Four of these nuts go into each prosthetic hand, 4,000 a year, one to close each finger: a steel M4 x 0.7 screw moves the nut 15 mm along a guide and it pulls a forked clevis, normally with about 100 N and at worst with 700 N. The guide is a steel T-slot 23.9 mm long, 8.0 mm wide and 3.5 mm high, its floor 3.26 mm below the screw's axis, its mouth 5.8 mm wide and its rear corners rounded to 3 mm. The clevis has a 3.0 mm gap and turns on a pin with a 2.05 mm knurl, 6 mm above the screw's axis; the underside of the clevis lies 4.1 mm above that axis.

The pull acts 6 mm above the screw, so the nut wants to tip, and its length is what resists that. The slot leaves 23.9 - 15 = 8.9 mm; I make the nut 8.5 mm long.

Its wings are 7.8 mm wide and reach 1 mm under each lip of the slot, with 0.06 mm of play above and below. The rear corners have a 2.5 mm radius to enter the rounded end of the slot. A 5.4 mm neck passes the mouth and ends in a shelf 4 mm above the axis, 0.1 mm under the clevis, which keeps the clevis in line.

A tongue 2.6 mm thick and 4.7 mm long carries the pin in a reamed 2 mm eye, where the knurl grips. At 700 N its root sees 700 × 2 / 9.6 = 146 MPa in bending. C360 brass runs well on steel and cuts freely, so I mill the section from bar, then tap and ream it.

The model, in FreeCAD:

```python
"""Nut."""

import FreeCAD as App
import Part
from FreeCAD import Vector

PIN = 2
NUT_PIN = (-14.8, 9)
EYE_R = 1.9
TONGUE = 1.3
DRIVE_AT = (-41, 3)  # in a finger's frame
SCREW_D = 4
NUT_L, NUT_W, NUT_NECK, NUT_UNDER, NUT_SHELF, NUT_PIN_X, NUT_NOSE, NUT_CORNER = 8.5, 7.8, 5.4, 3.2, 4, 2.2, 2.5, 2.5
T_SLOT = 3.5
T_SLOT_PLAY = 0.06
X = Vector(1, 0, 0)
Y = Vector(0, 1, 0)

NUT_LIFT = NUT_PIN[1] - DRIVE_AT[1]
NUT_WING = T_SLOT - 2 * T_SLOT_PLAY - NUT_UNDER
NUT_SECTION = [(NUT_W / 2, -NUT_UNDER), (NUT_W / 2, NUT_WING), (NUT_NECK / 2, NUT_WING), (NUT_NECK / 2, NUT_SHELF), (TONGUE, NUT_SHELF), (TONGUE, NUT_LIFT + EYE_R)]

# x of the step ahead of the upper tongue
nose = NUT_PIN_X + NUT_NOSE

section = NUT_SECTION + [(-y, z) for y, z in NUT_SECTION[::-1]]
points = [Vector(0, y, z) for y, z in section]
nut = Part.Face(Part.makePolygon(points + points[:1])).extrude(X * NUT_L)

# A finger's nut has a round tail, for the end of its T-slot.
plan = Part.makeBox(NUT_L, NUT_W, 24, Vector(0, -NUT_W / 2, -12))
tail = [e for e in plan.Edges if e.BoundBox.ZLength > 23 and abs(e.CenterOfMass.x) < 0.01]
nut = nut.common(plan.makeFillet(NUT_CORNER, tail))

step = Part.makeBox(NUT_L - nose + 1, 2 * NUT_W, 12 - NUT_SHELF, Vector(nose, -NUT_W, NUT_SHELF))
screw_hole = Part.makeCylinder(SCREW_D / 2, NUT_L + 2, Vector(-1, 0, 0), X)
pin_hole = Part.makeCylinder(PIN / 2, 2 * TONGUE + 2, Vector(NUT_PIN_X, -TONGUE - 1, NUT_LIFT), Y)
nut = nut.cut(step).cut(screw_hole).cut(pin_hole)

result = nut.removeSplitter()
Part.show(result)
```
